Keep the sun off an outdoor camera housing, with air moving between. Dimensions are from the tilt axis and the housing's mid-plane.

The housing is 186 wide, its top 116 up with 27 mm corners, and runs from 197 forward to 197 aft. M4 posts end 8.1 mm off its skin: on top at 165 forward and 178 aft, 60 each side; on both flanks at 171 forward, 16 down, and 177 aft, 41 up.

A plastic nose sits under your part, reaching 260 forward. Its M4 inserts are at 208 and 245 forward, 60 each side. The wiper's joints beneath must be reachable from above, between 204 and 238 forward, 44 each side. A separate cover, held by the two foremost screws, closes the way in.

On the right flank, seen from behind, a mounting block, 105 wide and centred on the axis, stands out up to 60 high. Gales and bare hands, 80 a year.

This is one bent skin that follows the housing, so I make it from 1.52 mm 5052 sheet: laser-cut flat with all its holes, then rolled at the two shoulders. At 80 a year that needs no tooling.

The inside radius is 35.1 mm, the housing's 27 plus the 8.1 gap, so the air passage stays even round the corner. The shield is 205 mm wide and runs from 262 forward, just past the nose, to 213 aft, past the rear door.

The flanks hang only as far as they're useful. At the front they drop to 28 below the axis and take in the lower posts; behind, they stop 26 above it, 15 under the rear posts. A notch 114 wide, cut up to 66 above the axis, clears the mounting block.

A 34 × 88 mm opening in the nose gives access to the wiper. Its edges and the outline's are brushed back 0.3 mm on both faces before powder coating, because hands will grab the outline and bare fingers reach in through the opening; the laser leaves both sharp. The notch would meet the flank's lower edge in two square corners, so each has a 5 mm radius.

The model, in FreeCAD:

```python
"""Sun shield."""

import math

import FreeCAD as App
import Part
from FreeCAD import Vector

T15 = 1.52
T19 = 1.9
CLEAR = {2: 2.4, 3: 3.4, 4: 4.5, 5: 5.5, 6: 6.6, 8: 9}
EDGE_BREAK = 0.3  # brushed onto the edges of the outline and the opening, on both faces
SHELL_W = 186
SHELL_TOP = 116
SHELL_KNEE = -47
SHELL_R = 27
SHIELD_POST, SHIELD_NOSE, SHIELD_TAIL, SHIELD_NOTCH = 10, -262, 213, (114, 66)
SHIELD_SIDE = [(SHIELD_NOSE, 140), (SHIELD_NOSE, 80, 60), (-236, -28, 16), (-160, -28, 60), (-75, 26, 70), (SHIELD_TAIL, 26, 45), (SHIELD_TAIL, 140)]
TOP_POSTS = [(x, y) for x in (-165, 178) for y in (-60, 60)]
SIDE_POSTS = [(-171, -16), (177, 41)]
VISOR_SCREWS = [(x, y) for x in (-245, -208) for y in (-60, 60)]
HATCH = (-238, -204, -44, 44)  # the opening over the wiper's joints, which a separate cover closes
MOUTH_R = 5  # on the two corners where the notch meets the flank's lower edge
SHIELD_GAP = SHIELD_POST - T19
SHIELD_TOP, SHIELD_HALF = SHELL_TOP + SHIELD_GAP + T15, SHELL_W / 2 + SHIELD_GAP + T15
XY = App.Rotation()
XZ = App.Rotation(Vector(1, 0, 0), 90)  # normal -y
YZ = App.Rotation(Vector(1, 1, 1), 120)  # normal +x


def outline(*corners):
    """A polygon of (x, y) or (x, y, radius) corners."""
    points = [Vector(c[0], c[1], 0) for c in corners]
    starts, ends, arcs = [], [], []
    for i, (p, corner) in enumerate(zip(points, corners)):
        radius = corner[2] if len(corner) > 2 else 0
        if not radius:
            starts.append(p)
            ends.append(p)
            arcs.append(None)
            continue
        a = (points[i - 1] - p).normalize()
        b = (points[(i + 1) % len(points)] - p).normalize()
        half = a.getAngle(b) / 2
        reach = radius / math.tan(half)
        middle = p + (a + b).normalize() * (radius / math.sin(half) - radius)
        starts.append(p + a * reach)
        ends.append(p + b * reach)
        arcs.append(Part.Arc(starts[-1], middle, ends[-1]).toShape())
    edges = []
    for i, arc in enumerate(arcs):
        if arc:
            edges.append(arc)
        edges.append(Part.LineSegment(ends[i], starts[(i + 1) % len(starts)]).toShape())
    return Part.Face(Part.Wire(edges))


def panel(span, radius):
    a0, a1, b0, b1 = span
    return outline((a0, b0, radius), (a1, b0, radius), (a1, b1, radius), (a0, b1, radius))


def prism(face, plane, start, end):
    """Extrudes a face between two levels of a plane."""
    solid = face.extrude(Vector(0, 0, end - start))
    solid.Placement = App.Placement(plane.multVec(Vector(0, 0, start)), plane)
    return solid


def shield_section():
    side, top, radius = SHIELD_HALF, SHIELD_TOP, SHELL_R + SHIELD_GAP
    return outline(
        (side, SHELL_KNEE),
        (side, top, radius + T15),
        (-side, top, radius + T15),
        (-side, SHELL_KNEE),
        (-side + T15, SHELL_KNEE),
        (-side + T15, top - T15, radius),
        (side - T15, top - T15, radius),
        (side - T15, SHELL_KNEE),
    )


def shield_blank():
    shield = prism(shield_section(), YZ, SHIELD_NOSE, SHIELD_TAIL)
    shield = shield.common(prism(outline(*SHIELD_SIDE), XZ, -SHELL_W, SHELL_W))
    notch = panel((-SHIELD_NOTCH[0] / 2, SHIELD_NOTCH[0] / 2, 0, SHIELD_NOTCH[1]), 6)
    shield = shield.cut(prism(notch, XZ, -SHELL_W, 0)).removeSplitter()  # clears the mounting block, on the +y flank
    sides = [
        edge for edge in shield.Edges
        if edge.BoundBox.YLength > T15 / 2 and abs(abs(edge.CenterOfMass.x) - SHIELD_NOTCH[0] / 2) < 0.1
    ]
    shield = shield.makeFillet(MOUTH_R, [edge for edge in sides if edge.CenterOfMass.z < SHIELD_NOTCH[1] / 2])
    cuts = [
        Part.makeCylinder(CLEAR[4] / 2, T15, Vector(x, y, SHIELD_TOP - T15))
        for x, y in TOP_POSTS + VISOR_SCREWS
    ]
    cuts += [
        Part.makeCylinder(CLEAR[4] / 2, 2 * SHIELD_HALF, Vector(x, -SHIELD_HALF, z), Vector(0, 1, 0))
        for x, z in SIDE_POSTS
    ]
    cuts.append(prism(panel(HATCH, 5), XY, SHIELD_TOP - T15, SHIELD_TOP))
    return shield.cut(cuts).removeSplitter()


blank = shield_blank()
thick = T15

skins = [face for face in blank.Faces if face.Area > thick * face.OuterWire.Length / 2]
wires = [wire for face in skins for wire in face.Wires if len(wire.Edges) > 1]  # the outline and the opening, without the round screw holes
rims = [edge for wire in wires for edge in wire.Edges]
free = [edge for edge in rims if sum(edge.isSame(other) for other in rims) == 1]

result = blank.makeChamfer(EDGE_BREAK, free)
Part.show(result)
```
